This is the outer wall of a knee's gear housing on a walking frame, and it holds the far end of the output shaft. Positions count from the shaft's axis, and depths from the wall's inner face. The housing runs from 43 mm ahead of the axis to 51 mm behind it and is 78 mm high. Its top and bottom plates offer M6 threads at 36 mm ahead and on the axis, and 4 mm dowels standing out 5 mm at 24 mm ahead and 16 mm behind, all 34 mm above and below the axis. The shaft carries a 12 × 28 × 8 mm ball bearing that starts 7 mm inside the inner face; the shaft itself ends 8 mm outside that face. The bearing's outer ring must be free to move outward by 1 mm, because another bearing locates the shaft. It bears about 1.2 kN. Two plates make up a year's need.

The wall has to set a bearing accurately against dowels, so I mill it from 6061 plate and make the seat and the dowel holes in one set-up.

The wall is 10 mm thick. The bearing starts 7 mm inside it, so a boss 34 mm across and 7 mm high carries the seat, with 3 mm of metal round the ring. The seat is 28 mm wide to H7 and 9 mm deep: 8 for the bearing and 1 for its float. Behind it a 22 mm relief keeps the inner ring from rubbing, and a 13 mm bore clears the shaft. The load is light: 1,200 / (28 × 8) = 5 MPa.

The screw heads are sunk 6 mm. Their 11 mm counterbores lie 5 mm from the edge and so break through it. An 8 mm slot at each takes off the thin feather that would be left. A pocket 7 mm deep beside the boss saves mass.

The model, in build123d:

```python
"""Knee outer plate. z = 0 is the outside; the boss stands in the box."""

import math
from build123d import *

PLATE = 10
LEAD_IN = 0.5
CLEAR = {3: 3.4, 4: 4.5, 5: 5.5, 6: 6.6, 8: 9}
COUNTERBORE = {4: (7.5, 4), 6: (11, 6)}  # diameter, depth
BEARING = {6001: (12, 17.1, 28, 8), 6004: (20, 27, 42, 12)}  # bore, over the inner ring, outside, width
BEARING_FIT = 0.01  # N7: the 6004 is pressed into another plate; the 6001 here is not
SEAT = {6001: BEARING[6001][2], 6004: BEARING[6004][2] - BEARING_FIT}  # H7, in which the far bearing floats, and N7
DOWEL_D = 4
DOWEL_OUT = 5
PIN_SLIP = 0.02
REAM_STOCK = 0.2
DOWEL_EASY = DOWEL_D + PIN_SLIP
LIGHT_DEEP = 7  # lightening pockets in the covered faces of the plates
WINDOW_R = 5
KNEE_H = 78
KNEE_FRONT = 43
INPUT_AT = 41
KNEE_REAR = INPUT_AT + PLATE
BASE_POCKET, OUTER_POCKET = (140, 185, 18), (20, 39, 52)  # in another plate, and here behind the boss: from, to, width
FLOAT = 1  # room behind the 6001, for the tolerances of the box and the backlash shim
OUTER_BOSS_D, OUTER_BOSS_L, OUTER_BORE, RELIEF_D, RELIEF_L = 34, 7, 13, 22, 1
CLOSING_STATIONS, CLOSING_DOWELS, NOTCH_W = (-36, 0), (-24, 16), 8
CLOSING_SCREWS, CLOSING_PINS = ([(y, r * (KNEE_H - PLATE) / 2) for y in stations for r in (1, -1)] for stations in (CLOSING_STATIONS, CLOSING_DOWELS))
UP = (Align.CENTER, Align.CENTER, Align.MIN)


def outline(corners):
    """A face from corners (x, y) or (x, y, radius)."""
    points, runs = [Vector(*c[:2]) for c in corners], []
    for k, (corner, p) in enumerate(zip(corners, points)):
        if len(corner) < 3:
            runs.append([p])
            continue
        a, b = (points[k - 1] - p).normalized(), (points[(k + 1) % len(points)] - p).normalized()
        half, r = math.acos(a.dot(b)) / 2, corner[2]
        runs.append([p + a * (r / math.tan(half)), p + (a + b).normalized() * (r / math.sin(half) - r), p + b * (r / math.tan(half))])
    edges = []
    for run, after in zip(runs, runs[1:] + runs[:1]):
        if len(run) == 3:
            edges.append(Edge.make_three_point_arc(*run))
        if (after[0] - run[-1]).length > 1e-6:
            edges.append(Edge.make_line(run[-1], after[0]))
    face = Face(Wire(edges))
    return face if face.normal_at().Z > 0 else -face


def oblong(x0, x1, y0, y1, r=None):
    return [(x, y, r) if r else (x, y) for x, y in ((x0, y0), (x1, y0), (x1, y1), (x0, y1))]


def drill(spots, d, depth, along=(0, 0, -1)):
    """Holes from these spots on a face."""
    with Locations(*(Plane(p, z_dir=along).location for p in spots)):
        Cylinder(d / 2, depth, align=UP, mode=Mode.SUBTRACT)


def counterbore(spots, m, along):
    drill(spots, CLEAR[m], PLATE, along)
    drill(spots, *COUNTERBORE[m], along)


def notches(spots):
    """These counterbores break through the plate's edges; a slot takes off the feather that each would leave."""
    with Locations([(x, math.copysign(KNEE_H / 2, y), 0) for x, y in spots]):
        Box(NOTCH_W, PLATE, COUNTERBORE[6][1], align=UP, mode=Mode.SUBTRACT)


def seat(spot, d, depth, along):
    """A bearing seat with its lead-in."""
    drill([spot], d, depth, along)
    with Locations(Plane(spot, z_dir=along).location):
        Cone(d / 2 + LEAD_IN, d / 2, LEAD_IN, align=UP, mode=Mode.SUBTRACT)


def level(points, z):
    return [(x, y, z) for x, y in points]


def dowel_holes(spots, d, depth, along):
    """Blind reamed holes: the drill goes a little deeper."""
    drill(spots, d, depth, along)
    drill(spots, round(d - REAM_STOCK, 1), depth + 0.5, along)


BASE_HOLLOW, OUTER_HOLLOW = (oblong(a, b, -width / 2, width / 2, WINDOW_R) for a, b, width in (BASE_POCKET, OUTER_POCKET))
OUTER_OUTLINE = oblong(-KNEE_FRONT, KNEE_REAR, -KNEE_H / 2, KNEE_H / 2)
FACE_SOCKET = DOWEL_OUT + 1

top = PLATE + OUTER_BOSS_L
with BuildPart() as plate:
    extrude(outline(OUTER_OUTLINE), PLATE)
    Cylinder(OUTER_BOSS_D / 2, top, align=UP)
    extrude(Plane.XY.offset(PLATE) * outline(OUTER_HOLLOW), -LIGHT_DEEP, mode=Mode.SUBTRACT)
    seat((0, 0, top), SEAT[6001], BEARING[6001][3] + FLOAT, (0, 0, -1))  # bearing 6001, H7
    dowel_holes(level(CLOSING_PINS, PLATE), DOWEL_EASY, FACE_SOCKET, (0, 0, -1))
    drill([(0, 0, top)], RELIEF_D, BEARING[6001][3] + FLOAT + RELIEF_L)  # clears the inner ring
    drill([(0, 0, top)], OUTER_BORE, top)
    counterbore(level(CLOSING_SCREWS, 0), 6, (0, 0, 1))
    notches(CLOSING_SCREWS)

result = plate.part
```
